- Keeps spilled drinks out of a monitor's row of five push keys.
- Datum: the middle key.
- Keys: round caps, 6 mm across, 18 mm apart in a straight row. Each moves 0.55 mm and must return by itself; its switch clicks at 1.6 N.
- In front: the flat inner face of a plastic bezel, with a 6.8 mm hole for each cap.
- Behind: the flat front of the key strip, 0.4 mm from the bezel. It is an open frame: two rails along the row, 1.4 mm wide and 8.8 mm apart, a crossbar beside each key, and each cap on a 2 mm wide arm that moves with it.
- Room: 13 mm across the row; screw bosses begin 50.9 mm either way along it.
- Fitted by hand before the key strip.
- Indoors: drinks, cleaning agents.
- 20,000 a year.

The seal has to stretch with each key and not hold it down, so it is a thin membrane: 0.5 mm EPDM, which stands up to drinks and cleaners. The 0.4 mm gap pinches it lightly.

Five holes of 5.6 mm are stretched over the 6 mm caps, about 7%, so each grips its cap all round and follows it through the 0.55 mm of travel.

The strip is 98 x 12 mm and ends short of the bosses. That leaves 3.2 mm of rubber beside each hole, enough for a steel-rule die to cut cleanly and for a line of adhesive along the edges. The adhesive holds the seal to the bezel while the keys are pushed through.

CAD program (OpenSCAD, mm):

```openscad
// Key seal. A rubber membrane between bezel and key strip; its holes are stretched over the caps.

$fn = 96;

KEYS = 5;
KEY_PITCH = 18;
SEAL_T = 0.5;
SEAL_W = 12;
SEAL_L = 98;
SEAL_R = 2;
SEAL_HOLE = 5.6;
KEYS_Y = [for (k = [0 : KEYS - 1]) (k - (KEYS - 1) / 2) * KEY_PITCH];

linear_extrude(SEAL_T)
    difference() {
        offset(r = SEAL_R)
            square([SEAL_W - 2 * SEAL_R, SEAL_L - 2 * SEAL_R], center = true);
        for (y = KEYS_Y)
            translate([0, y])
                circle(d = SEAL_HOLE);
    }
```
